Beside the steps of a driver's platform, three sloping bars keep feet and knees from slipping out. The two square posts they join are 50 mm wide and upright, with 395 mm between their facing sides. On the lower post's face the bars' centres are 455, 745 and 1,025 mm above the deck, and on the upper post's face each is 335 mm higher. Someone may stand on a bar with 600 N at its middle, and the end welds shouldn't be counted on for stiffness. Seventy-five go into a year's machines.

The bar climbs 335 mm in 395 mm, which is 40.3°, and its axis is 518 mm long. Both ends are mitred by that angle, parallel to each other, so that they lie flat on the upright posts and the weld gap is closed all round. One saw setting does both cuts.

I use round tube, 21.3 x 2 mm. Even if the whole 600 N acts square to the bar, it bends with 78 Nm, or 145 MPa. Ordinary S235 is enough for such a short span. The slanting cut makes an oval 28 mm high and 21 mm wide, which fits well within the 50 mm post.

The part in FreeCAD (millimetres):

```python
"""Stair bar."""

import FreeCAD as App
import Part
from FreeCAD import Vector
from math import atan2, degrees, hypot, radians, tan

DECK_X1 = 1485
BAR = (21.3, 2)
STAIR_X = 1880
STAIR_RISE = 335


def pipe(diameter, wall, z, length):
    base = Vector(0, 0, z)
    outside = Part.makeCylinder(diameter / 2, length, base)
    inside = Part.makeCylinder(diameter / 2 - wall, length, base)
    return outside.cut(inside)


def mitred(diameter, wall, length, start, end):
    """A length along z, measured on its axis, whose ends lean by these angles toward +x."""
    tube = pipe(diameter, wall, -100, length + 200)
    x = diameter
    low = x * tan(radians(start))
    high = x * tan(radians(end))
    profile = Part.makePolygon([
        Vector(-x, -diameter, -low),
        Vector(x, -diameter, low),
        Vector(x, -diameter, length + high),
        Vector(-x, -diameter, length - high),
        Vector(-x, -diameter, -low),
    ])
    envelope = Part.Face(profile).extrude(Vector(0, 2 * diameter, 0))
    return tube.common(envelope)


STAIR_ANGLE, STAIR_BAR_L = degrees(atan2(STAIR_RISE, STAIR_X - DECK_X1)), hypot(STAIR_RISE, STAIR_X - DECK_X1)

result = mitred(*BAR, STAIR_BAR_L, -STAIR_ANGLE, -STAIR_ANGLE)
Part.show(result)
```
